An upright wall, 400 mm behind an incubator's front, divides the insulated chamber from the machine room; it joins side panels at x ±239 mm and a deck flange at z 92 to 107 above the bench, and supports the top at z 584, whose side flanges hang to z 557. Through it pass, at (x, z), a 32 mm access tube (-136, 487), 21 mm fan carrier (0, 478), 20 mm CO2 probe (55, 405), 6 mm thermistor (-55, 405), cooler rod (-55, 330) and gas tube (15, 345), two more 6 mm tubes (-25, 270; -85, 250) and wiring (130, 400). Fan, probe, thermistor, cooler and valve have screws 56, 38, 24, 54 and 34 mm apart, a control board has six at x 34, 111, 188, z 242, 303, and M4 ties at x ±92, z 318, 500 hold the warm chamber against a tray's drag, 70 N x 0.4 = 28 N; make 3,000 yearly.

Most of this wall's work is to hold many units in the right places, so all its holes are laser cut in one sheet. It is 1 mm DC01 steel, folded, and powder coated with the welded cabinet.

The 15 mm flanges point to the rear, which leaves the front flat against foam and deck. Those at the sides are for spot welds, and the upper one supports the top. The lower edge needs none, because the deck's flange is welded to it. Notches 4 x 30 mm in the upper corners let the top's flanges pass.

The chamber's warm tubes must not touch the steel, which would carry heat away. The access tube has a 34 mm hole, 1 mm clear all round, and the 6 mm stems have 10 mm holes.

Once the chamber is in, nobody can reach the front face. The units therefore screw into clinch nuts from the rear, and the board sits on pressed-in standoffs. The four ties have 4.8 mm clearance holes.

The model, in CadQuery:

```python
"""Partition."""

import cadquery as cq

SHEET = 1
HALF = 240
TOP = 585
INSIDE = HALF - SHEET
DECK, PARTITION = 107, 400
CLEAR = 4.8
CLINCH = 5.4
WALL = 185
FLOOR = 151
PORT, PORT_D = (-WALL + 49, FLOOR + 336), 30
FAN, CO2_PROBE, THERMISTOR, DEW_ROD = (0, 478), (55, 405), (-55, 405), (-55, 330)
NOZZLES = GAS_NOZZLE, SAMPLE_NOZZLE, BREATHER = (15, 345), (-25, 270), (-85, 250)
LEAD_HOLE = (130, 400)
POSTS = [(x, z) for z in (500, 318) for x in (-92, 92)]
WIDE_GROMMET = 26
CONTROL_AT = (111, 285)
CONTROL_HOLES = [(x, y) for x in (-77, 0, 77) for y in (-43, 18)]


def pairs(middles, pitch):
    return [middle + side * pitch / 2 for middle in middles for side in (-1, 1)]


MOUNT = PARTITION + SHEET  # the face that carries the bought units
UNITS = {"motor": (FAN, 56), "CO2 sensor": (CO2_PROBE, 38), "thermistor": (THERMISTOR, 24), "cooler": (DEW_ROD, 54),
         "valve": (GAS_NOZZLE, 34)}  # middle, screw pitch
UNIT_SCREWS = [(x, z) for (middle, z), pitch in UNITS.values() for x in pairs([middle], pitch)]
CONTROL_SCREWS = [(CONTROL_AT[0] - x, CONTROL_AT[1] + y) for x, y in CONTROL_HOLES]


def block(width, y, depth, bottom, top):
    """A box centred on x, by its front face, depth and heights."""
    return cq.Workplane("XY", origin=(0, y, bottom)).box(width, depth, top - bottom, centered=(True, False, False))


low, high = DECK - 15, TOP - SHEET
depth, root = 15, 2.5 * SHEET
shoulder = high - 30  # upper end of the side flanges

# sheet with its two side flanges, bent at an inside radius of one thickness
sides = (
    block(2 * INSIDE, PARTITION, depth, low, shoulder)
    .edges("|Z and <Y").fillet(2 * SHEET)
    .cut(
        block(2 * (INSIDE - SHEET), MOUNT, depth - SHEET, low, shoulder)
        .edges("|Z and <Y").fillet(SHEET)
    )
)

# upper flange
upper = (
    block(2 * (INSIDE - 6), PARTITION, depth, shoulder, high)
    .edges("|X and <Y and >Z").fillet(2 * SHEET)
    .cut(
        block(2 * (INSIDE - 6), MOUNT, depth - SHEET, shoulder, high - SHEET)
        .edges("|X and <Y and >Z").fillet(SHEET)
    )
)

# room for the top's flanges
neck = block(2 * (INSIDE - 4), PARTITION, SHEET, shoulder, high - root)

partition = (
    sides.union(neck).union(upper)
    .copyWorkplane(cq.Workplane("XZ", origin=(0, PARTITION, 0)))
    .pushPoints([PORT]).hole(PORT_D + 4)
    .pushPoints([CO2_PROBE, FAN]).hole(22)
    .pushPoints([THERMISTOR, DEW_ROD, *NOZZLES]).hole(10)
    .pushPoints([LEAD_HOLE]).hole(WIDE_GROMMET)
    .pushPoints(POSTS).hole(CLEAR)
    .pushPoints(UNIT_SCREWS).hole(CLINCH)
    .pushPoints(CONTROL_SCREWS).hole(4.2)
)

result = partition
```
